Each corner of a 0.7 kg quadcopter hangs on one of these beams. One design must serve all four corners. Datum: the motor axis; distances run inward along the beam, in mm.

- Motor on top: four M3 screws at 45° to the beam, on a 16 or 19 circle. Its shaft clip needs a space 7 across and 2 deep.
- Two flat plates clamp the root from 76 inward, with M3 screws from below at 82.6 and 100.8. The inner screw can't pass the upper plate, so it must find its thread in the beam.
- The root ends in a fork 10.5 wide with a 112° vee, apex at 107.2.
- Thrust is 15 N upward; a crash knock of 100 N is wanted.
- Root thickness: up to 6.
- Cheap to replace; 20,000 a year.

Cheap spares point to a flat part routed from sheet, here carbon-fibre epoxy 5.5 mm thick, with half its fibres along the beam. It costs more than phenolic laminate, but a spare is still one flat part. Carbon conducts, so its dust is drawn off at the router, and the motor's leads need sound insulation where they run along the beam. The beam is symmetrical about its axis, so it fits every corner, and all recesses open on the top face for one set-up.

Bending grows toward the root, and so does the width: 10.1 mm at the waist, 16.8 at the outer screw. With that hole taken out, thrust gives 15 × 82.6 / 68.7 = 18 MPa. A 100 N knock gives 120 MPa before the hole's stress concentration. The hole about doubles the stress, to 240 MPa, and phenolic laminate breaks in bending at some 100 to 150, so it would miss the knock target. I therefore order the carbon-fibre epoxy with a bending strength of at least 400 MPa along the beam. That is 400 / 240 = 1.7 times the peak, so the beam bears the knock.

The root is a 10.4 mm tongue with a point that seats in the vee. A pocket 6.6 mm wide and 2.3 deep sinks a press nut for the inner screw below the top face, which leaves 30 mm² of section.

Pairs of merged 3.2 mm holes serve both motor circles. A recess 7.6 mm across and 2.5 deep clears the shaft clip.

CAD program (build123d, mm):

```python
"""Arm."""

import math
from collections import namedtuple
from build123d import *

Hub = namedtuple("Hub", "x y r")
ARM_T = 5.5  # carbon-fibre epoxy sheet, half its fibres along x
M3_CLEAR = 3.2
LEAD_IN = 0.3
OUTER_SCREW_AT, MOTOR_AT = 18.2, 100.8
MOTOR_CIRCLES = (16, 19)  # 22xx and 23xx motors: four M3 on a circle of 16 or 19
MOTOR_RECESS_D, MOTOR_RECESS_DEPTH = 7.6, 2.5
TIP_HOLE_X, TIP_HOLE_D = 12, 5.5
ROOT_W, ROOT_NECK, ROOT_HEEL, ROOT_TIP = 10.4, -95.2, -103.7, -107.2  # a tongue with two flats from neck to heel, and a point to stop on
NUT_POCKET_D, NUT_POCKET_DEPTH, NUT_HOLE_DEPTH = 6.6, 2.3, 4.1  # sinks the inner press nut, in which its screw ends flush
PAD_EDGE = [Hub(11.6, 0, 6.8), (7.4, 11, 5), (0, 9.4, 16), (-7.8, 12.5, 4.5)]
ARM_EDGE = [
    *PAD_EDGE, (-13.5, 8, 14), (-22, 4.9, 25), (-66, 6.2, 110), (-84, 8.6, 3),
    (ROOT_NECK, ROOT_W / 2, 3), (ROOT_HEEL, ROOT_W / 2, 2), (ROOT_TIP, 0, 3),
]
PRESS_HOLE_D = 4.2


def flipped(node):
    """A corner or hub on the other side of the x axis."""
    x, y, r = node
    return Hub(x, -y, r) if isinstance(node, Hub) else (x, -y, r)


def whole(half):
    """The closed, symmetric outline of a left half that runs from front to rear."""
    return half + [flipped(node) for node in reversed(half) if node[1]]


def outline(nodes):
    """The face inside counter-clockwise nodes: straight runs, tangent to each hub and rounded at each corner."""
    centres = [Vector(x, y) for x, y, _ in nodes]
    wraps = [node.r if isinstance(node, Hub) else 0 for node in nodes]
    ways = []
    for i in range(len(nodes)):
        span = centres[i] - centres[i - 1]
        ways.append(span.normalized().rotate(Axis.Z, -math.degrees(math.asin((wraps[i] - wraps[i - 1]) / span.length))))
    bends = []
    for node, centre, wrap, come, go in zip(nodes, centres, wraps, ways, ways[1:] + ways[:1]):
        if wrap:
            ends = [centre + Vector(way.Y, -way.X) * wrap for way in (come, go)]
        else:
            trim = node[2] * math.tan(math.radians(come.get_angle(go)) / 2)
            ends = [centre - come * trim, centre + go * trim]
        bends.append((*ends, come))
    edges = []
    for (_, last, _), (start, end, come) in zip(bends[-1:] + bends, bends):
        assert (start - last).dot(come) > 0, f"the radii near {start} overlap"
        edges.append(Edge.make_line(last, start))
        if (end - start).length > 1e-6:
            edges.append(Edge.make_tangent_arc(start, come, end))
    return Face(Wire(edges))


def motor_holes():
    return [tuple(Vector(d / 2, 0).rotate(Axis.Z, 45 + 90 * k))[:2] for k in range(4) for d in MOTOR_CIRCLES]


with BuildPart() as arm:
    with BuildSketch():
        add(outline(whole(ARM_EDGE)))
        with Locations(*motor_holes(), (OUTER_SCREW_AT - MOTOR_AT, 0)):
            Circle(M3_CLEAR / 2, mode=Mode.SUBTRACT)
        with Locations((TIP_HOLE_X, 0)):
            Circle(TIP_HOLE_D / 2, mode=Mode.SUBTRACT)
    extrude(amount=ARM_T)
    with Locations((0, 0, ARM_T)):
        Hole(MOTOR_RECESS_D / 2, MOTOR_RECESS_DEPTH)
    # The inner screw's hole, opened from above for the press nut's knurl and for its flange.
    with Locations((-MOTOR_AT, 0, ARM_T)):
        CounterBoreHole(M3_CLEAR / 2, PRESS_HOLE_D / 2, NUT_HOLE_DEPTH)
        Hole(NUT_POCKET_D / 2, NUT_POCKET_DEPTH)
    chamfer(arm.edges(Select.LAST).filter_by(GeomType.CIRCLE).sort_by(Axis.Z)[-1], LEAD_IN)

result = arm.part
```
